The second rib of an outer wing panel keeps the skins in shape 110 mm from the root. One in each wing, 200 a year.

Datum: the root's leading edge and chord plane; x aft, z up.

- Skins' insides, upper and lower: 12.9/−9.4 at x 19, 25.5/−13.5 at 47, 38.1/−12.1 at 125, 36.0/−9.2 at 202, 24.3/−5.8 at 279. The leading strip ends at x 19; the trailing strip starts at x 377.
- Spar webs, 4 thick, from x 146 and x 291. They are slotted from above to half height.
- Spar caps, 2 × 8 high, behind the front web, centred at z 31.5 and −4.0.
- Wing joiners: 30 mm tube at x 125, z 14.4; 12 mm tube at x 270, z 9.4.
- A stringer, 3 wide and 8 deep, under the top skin at x 225.
- Servo leads need a way through.

At 3.8 g it collects about 46 N of lift.

With only 46 N to gather, this rib is mainly a template that holds everything else in place. It is laser-cut from 3 mm birch plywood, the outline 0.1 mm inside the skins for glue.

The two spar slots open downward to half height and cross the spars' own slots, so the parts lock together without a jig. The joiner holes are 30.2 and 12.2 mm. The slots for the spar caps are 2.25 mm wide, which gives the 2 mm caps room to slide in from the end. The stringer's notch opens into the top skin.

What is left is lightened: a long hole ahead of the main joiner, about 7 mm in from both skins, a second behind the front spar, and a 20 mm hole at x 244. The leads pass through the holes behind the spar.

CAD program (CadQuery, mm):

```python
"""Outer rib 2, drawn flat: x aft from the root's leading edge, y up from the chord plane (the brief's z), z through the sheet."""

import math
import cadquery as cq

BOND = 0.1      # glue line
SKIN = 1                                # birch aircraft plywood with its grain at 45 degrees to the span, for torsion
NOSE_LAND = 0.026
TRAIL_X = (-18, -7)                     # from the trailing edge: the wedge that joins both skins
ROOT_CHORD, TIP_CHORD, TIP_SETBACK = 400, 280, 73
WING_THICK, WING_CAMBER = 0.13, 0.036   # of the chord
WEDGE = 0.7                             # aft of this share of the chord both faces are flat
PANEL = 1052
DIHEDRAL = 0.8
PANEL_GAP = 0.8
WEB_X, REAR_X = 146, 291                       # front faces of the main and rear spars
OUTER_WEB = 4
REAR_WEB = 4
RIB = 3
TUBE_X = 125
TUBE_Z = 16
TUBE_D = 30
PEG_X = 270
PEG_Z = 11
PEG_D = 12
CAP_W = 8
CAP_T = 2
CAP_UNDER = 7
STRINGER_W, STRINGER_H, OUTER_STRINGER = 3, 8, 0.56   # the outer wing's lies at this share of the chord


def foil(chord, thick, camber, u, side, out=0.0):
    """A point (x, z) of an aerofoil with a NACA four-digit nose, whose skin is SKIN thick: on the skin's inside, or out from it. u runs from 0 at the nose to 1 at the tail; side 1 is the upper face."""
    def on(v):
        f = v * v
        hump = lambda crest: 1 - (min(f, WEDGE) - crest) * (min(f, WEDGE) - crest + 2 * max(f - WEDGE, 0)) / ((WEDGE - crest) * (2 - WEDGE - crest))
        nose = 5 * (0.2969 * v - math.copysign(0.126 * f + 0.3516 * f ** 2 - 0.2843 * f ** 3 + 0.1036 * f ** 4, v))
        half = thick * (nose if f < 0.3 else hump(0.3) / 2)
        mean = camber * (1 - (f / 0.4 - 1) ** 2 if f < 0.4 else hump(0.4))
        return SKIN + (chord - SKIN) * f, (chord - SKIN) * (mean + side * half)
    (x, z), (xa, za), (xb, zb) = on(u), on(u - 1e-4), on(u + 1e-4)
    run = math.hypot(xb - xa, zb - za)
    return (x, side * out) if u >= 1 else (x - side * out * (zb - za) / run, z + side * out * (xb - xa) / run)


def foil_u(chord, x):
    return math.sqrt((x - SKIN) / (chord - SKIN))


def outer_foil(y):
    return TIP_SETBACK * y / PANEL, ROOT_CHORD + (TIP_CHORD - ROOT_CHORD) * y / PANEL, WING_THICK, WING_CAMBER


def foil_edge(y, side, out, start, end):
    """Points along one face of the panel's section at y, from x = start to x = end."""
    lead, chord, thick, camber = outer_foil(y)
    first, last = foil_u(chord, start - lead), foil_u(chord, end - lead)
    points = [foil(chord, thick, camber, first + (last - first) * k / 16, side, out) for k in range(17)]
    return [(lead + x, z) for x, z in points]


def surface(x, y, side):
    """The height of the inside of the panel's upper (1) or lower (-1) skin."""
    lead, chord, thick, camber = outer_foil(y)
    return foil(chord, thick, camber, foil_u(chord, x - lead), side)[1]


def middle(x, y):
    """The height of a panel's middle, and half of the room between its skins."""
    top, bottom = (surface(x, y, side) for side in (1, -1))
    return (top + bottom) / 2, (top - bottom) / 2


def nose_end(y):
    """The x of the leading strip's back."""
    lead, chord, *_ = outer_foil(y)
    return lead + SKIN + (chord - SKIN) * NOSE_LAND


def patch(x, y):
    """A rectangular cutter between two values of x and of y."""
    return cq.Workplane("XY").moveTo(sum(x) / 2, sum(y) / 2).rect(x[1] - x[0], y[1] - y[0]).extrude(thickness)


def teardrop(a, ra, b, rb):
    """A cutter of two circles and the belt round them."""
    heading = math.atan2(b[1] - a[1], b[0] - a[0])
    spread = math.acos((ra - rb) / math.dist(a, b))
    on = lambda c, r, angle: (c[0] + r * math.cos(angle), c[1] + r * math.sin(angle))
    left, right = heading + spread, heading - spread
    return (
        cq.Workplane("XY")
        .moveTo(*on(a, ra, right))
        .lineTo(*on(b, rb, right))
        .threePointArc(on(b, rb, heading), on(b, rb, left))
        .lineTo(*on(a, ra, left))
        .threePointArc(on(a, ra, heading + math.pi), on(a, ra, right))
        .close()
        .extrude(thickness)
    )


def stringer_notch(x, y, room=BOND):
    """In a rib, open to the upper skin."""
    lean = math.degrees(math.atan2(surface(x + 0.5, y, 1) - surface(x - 0.5, y, 1), 1))
    return (
        patch((-STRINGER_W / 2 - room, STRINGER_W / 2 + room), (-(STRINGER_H + BOND + room), 2))
        .rotate((0, 0, 0), (0, 0, 1), lean)
        .translate((x, surface(x, y, 1), 0))
    )


def lightening(y, x0, x1, margin=7):
    (z0, r0), (z1, r1) = middle(x0, y), middle(x1, y)
    return teardrop((x0, z0), round(r0 - margin), (x1, z1), round(r1 - margin))


def spar_slot(y, x, web):
    """The rib's half of a cross joint: open below."""
    return patch((x - BOND, x + web + BOND), (-40, middle(x, y)[0] + BOND))


def outer_stringer_x(y):
    lead, chord, *_ = outer_foil(y)
    return lead + OUTER_STRINGER * chord


def cap_z(y, side):
    """The middle of a spar cap, which runs straight from root to tip."""
    root, tip = (surface(WEB_X + OUTER_WEB, end, side) - side * CAP_UNDER for end in (0, PANEL))
    return root + (tip - root) * y / PANEL


def level(z, y):
    """The height, in the outer panel at y, of what lies at z in the centre wing."""
    return z - (y + PANEL_GAP) * math.tan(math.radians(DIHEDRAL))


inboard, thickness = 110, RIB
y, centre = inboard + thickness, inboard + thickness / 2
lead, chord, *_ = outer_foil(y)

# From the leading strip to the trailing strip
start, end = nose_end(y) + BOND, lead + chord + TRAIL_X[0] - 0.5
upper, lower = (foil_edge(y, side, -BOND, start, end) for side in (1, -1))
rib = (
    cq.Workplane("XY")
    .spline(upper, parameters=range(17))
    .lineTo(*lower[-1])
    .spline(lower, parameters=range(17))
    .moveTo(*lower[0])
    .lineTo(*upper[0])
    .wire()
    .extrude(thickness)
)

# Joiner tube, peg and the round lightening hole
for x, z, d in (
    (TUBE_X, level(TUBE_Z, centre), TUBE_D + 2 * BOND),
    (PEG_X, level(PEG_Z, centre), PEG_D + 2 * BOND),
    (244, middle(244, y)[0], 20),
):
    rib = rib.cut(cq.Workplane("XY").moveTo(x, z).circle(d / 2).extrude(thickness))

openings = [
    spar_slot(y, WEB_X, OUTER_WEB),
    spar_slot(y, REAR_X, REAR_WEB),
    lightening(y, lead + 32, 80),
    lightening(y, 178, 196),
    stringer_notch(outer_stringer_x(centre), centre, 1.5 * BOND),
]
aft, slot = WEB_X + OUTER_WEB, max(CAP_T + 2 * BOND, 0.75 * thickness)   # no narrower than the laser cuts
openings += [patch((aft, aft + slot), (cap_z(centre, s) - CAP_W / 2 - BOND, cap_z(centre, s) + CAP_W / 2 + BOND)) for s in (1, -1)]
for opening in openings:
    rib = rib.cut(opening)

result = rib
```
